- The core of a hand press's handle, inside a soft moulded grip.
- Datum: the outer face of the steel block that it stands on. The block is 16 mm thick, 44 long and 20.5 wide, and can be machined to suit.
- The grip is 127 mm long. Its bore is 21.4 mm, 123.5 mm deep, closed at the outer end but for a 3 mm hole that lets the air out, and it must stretch on tightly and not turn.
- Pull: up to 200 N across the handle at the middle of the grip, 63.5 mm from the block.
- It must not work loose over 100,000 badges, yet a workshop should be able to take it off.
- Indoors. The press maker needs 1,500 a year.

A 22 mm bar stretches the grip's bore by 0.6 mm, which holds it without glue. At 123 mm long it stops 0.5 mm short of the bore's end.

The rod is turned in one piece from free-cutting steel and zinc plated. An M12 stud, 16 mm long, screws right through the block, with locking compound on the thread, and leaves about 4 mm of steel either side. A relief 9.4 mm across and 2.7 long lets the thread run out, so the rod's shoulder pulls up flat.

That relief is the weakest section. With 200 N at mid-grip its inner end, 66.2 mm from the pull, sees 200 × 66.2 / 81.5 mm³ = 162 MPa if the shoulder carries nothing; tightened, the shoulder takes part of it.

A 6 mm cross hole, 100 mm up, takes a bar for tightening or undoing the rod, and the grip covers it afterwards. The 1.2 mm chamfers help the grip on and start the thread.

The part in OpenSCAD (millimetres):

```openscad
// Handle rod.

$fn = 96;

ROD_EDGE = 1.2;
ROD_D = 22;
ROD_L = 123;
STUD_M = 12;
STUD_L = 16;
RELIEF_D = 9.4;
RELIEF_L = 2.7;
TOMMY_D = 6;    // a bar through this hole tightens the rod
TOMMY_Z = 100;

module rod() {
    rotate_extrude()
        polygon([
            [0, -STUD_L],
            [STUD_M / 2 - ROD_EDGE, -STUD_L],
            [STUD_M / 2, -STUD_L + ROD_EDGE],
            [STUD_M / 2, -RELIEF_L],
            [RELIEF_D / 2, -RELIEF_L],
            [RELIEF_D / 2, 0],
            [ROD_D / 2, 0],
            [ROD_D / 2, ROD_L - ROD_EDGE],
            [ROD_D / 2 - ROD_EDGE, ROD_L],
            [0, ROD_L]
        ]);
}

module tommy_hole() {
    translate([0, 0, TOMMY_Z])
        rotate([90, 0, 0])
            cylinder(d = TOMMY_D, h = 2 * ROD_D, center = true);
}

difference() {
    rod();
    tommy_hole();
}
```
